A band saw's table hangs on its housing by two of these, 2,000 a year, each joining the 6 mm stainless 304 plate under the table to the housing's upright back wall. Measured from an M8 thread in that wall, the plate's underside is 18 mm up and passes over the wall to 17 mm behind it; the bolt goes in from behind, and its 13 mm hexagon needs a spanner. When someone leans with 150 N on the table's front corner, the table tips on its front support and pulls the nearer ear upwards with up to 300 N, and the joint is washed daily and must not trap meat.

The ear is a small flat tab, upright against the wall and welded by its top edge to the plate. Stainless 304 matches the plate for welding, and a thickness of 6 mm lets both be cut from the same sheet by laser.

It is 20 mm wide and 28 mm tall: 18 mm up to the plate and 10 mm below the bolt. The 8.5 mm hole passes an M8 bolt with a little room for fitting.

The upward pull presses the hole's lower edge on the bolt. There 5.75 mm of metal remains, and in shear it sees 300 / (2 x 5.75 x 6) = 4 MPa. Beside the hole, 11.5 x 6 mm carries the same 4 MPa in tension. Both are far below yield.

The lower corners are rounded to 6 mm, so a cloth doesn't catch on them.

Laid bare on the wall, the ear would trap meat juice behind it, and a weld on one side only would leave a slit under the plate. So the weld runs all round the top edge, in a bead of about 3 mm, for which the wall's top leaves 6 mm under the plate, and the ear is bedded on the wall in food-grade silicone, with a ring of it under the bolt's head. Tightening the bolt presses it out all round, along the wall's top edge too, where the slit would otherwise stay open upwards and fill; there and at the ear's rim it is smoothed off.

CAD program (FreeCAD, mm):

```python
"""Table ear, drawn lying flat: the origin is at the centre of the bolt's hole, and +Y is up on the saw."""

import FreeCAD as App
import Part
from FreeCAD import Vector

LUG_W = 22
TABLE_Z = 324
TABLE_T = 2
CARRIER_T = 6
EAR_Z = 298
EAR_LOW = 288
CARRIER_Z = TABLE_Z - TABLE_T - CARRIER_T

# is welded to the plate all round its top edge, and bolted to the back wall from outside, bedded in food-grade silicone
low_y = EAR_LOW - EAR_Z
ear = Part.makeBox(LUG_W - 2, CARRIER_Z - EAR_LOW, CARRIER_T, Vector(-(LUG_W - 2) / 2, low_y, 0))
corners = [e for e in ear.Edges if e.BoundBox.ZLength > 1 and e.BoundBox.YMax < low_y + 0.1]
ear = ear.makeFillet(6, corners)
ear = ear.cut(Part.makeCylinder(4.25, CARRIER_T + 2, Vector(0, 0, -1)))

result = ear
Part.show(result)
```
